Keeps one row of 3 mm balls spaced between the fixed and the middle member of a server slide.

- The balls run in two facing grooves of 1.53 mm radius. On one side the grooves' lips leave a mouth 2.0 mm wide. On the other side, 2.3 mm from the balls' centre, the members leave a gap from 0.9 mm on one side of the centre line to 0.7 mm on the other.
- The middle member travels 290 mm and the retainer half of that. Drawn out, a guide block and a lug leave it 356 mm of track.
- Drawn out, the load tips: 446 N on the balls at the front end of the lower row, 274 N at the rear end of the upper row, little between. One piece serves both rows.
- Balls must not fall out sideways while the loaded retainer is fed into the slide.
- Greased once, dry rooms.
- Yearly need: 200,000.

Since the load sits at the two ends, the balls should too. Each end has a comb of ten at 5 mm pitch, so the front ones average 45 N. The retainer is 350 mm long, nearly all the track allows, which puts the combs' centres 299 mm apart and keeps the tipping forces down. Three idler balls, 63.5 mm apart, hold the long middle part in the groove.

I mould it in acetal, which slides well on greased steel. The body is a rod 2.2 mm wide, narrower than the 3.1 mm pockets, so every pocket cuts right through it. A spine under 1 mm thick, running in the gap beside the balls, joins the pieces over the full length. The 1.9 mm teeth left between pockets are hollowed to the pocket's radius and close round each ball, so it can't drop out sideways. All pockets point the same way, so straight core pins form them.

The part in FreeCAD (millimetres):

```python
"""Outer retainer. Its spine runs under the idlers, which keep the rod from bowing out of the open raceway."""

import FreeCAD as App
import Part
from FreeCAD import Vector

BALL = 3
MID_TRAVEL = 290
BLOCK_X = 42
BLOCK_L = 18
MID_END = 701
COMB_BALLS, IDLERS, BALL_PITCH, POCKET = 10, 3, 5, BALL + 0.1
CAGE_ROD, CAGE_SPINE = [(1.1, 0.8), (1.06, -0.7), (0.45, -1.4)], [(0.45, -1.4), (0.4, -3)]  # half sections about the balls' centre
OUTER_CAGE_OUT = BLOCK_X + BLOCK_L / 2
CAGE_SPARE = 10
OUTER_CAGE_L = MID_END - MID_TRAVEL - OUTER_CAGE_OUT - CAGE_SPARE


def ball_places(length, idlers=0):
    """The balls stand close at both ends of their retainer, where they take the tipping moment; idlers stand evenly between."""
    comb = [BALL + k * BALL_PITCH for k in range(COMB_BALLS)]
    between = [comb[-1] + (k + 1) * (length - 2 * comb[-1]) / (idlers + 1) for k in range(idlers)]
    return [Vector(x, 0, 0) for x in comb + between + [length - x for x in reversed(comb)]]


length = OUTER_CAGE_L
idlers = IDLERS

# A rod with a comb at each end: the hollow teeth close round each ball, so that none drops out sideways
half = CAGE_ROD + CAGE_SPINE[1:]
points = [Vector(0, -y, z) for y, z in half] + [Vector(0, y, z) for y, z in reversed(half)]
section = Part.Face(Part.makePolygon(points + points[:1]))
cage = section.extrude(Vector(length, 0, 0))

# Turned so that the seam stays clear of the rod
pocket = Part.makeCylinder(POCKET / 2, POCKET, Vector(0, 0, -POCKET / 2))
pocket.rotate(Vector(0, 0, 0), Vector(0, 0, 1), 90)
pockets = [pocket.translated(place) for place in ball_places(length, idlers)]

result = cage.cut(pockets)
Part.show(result)
```
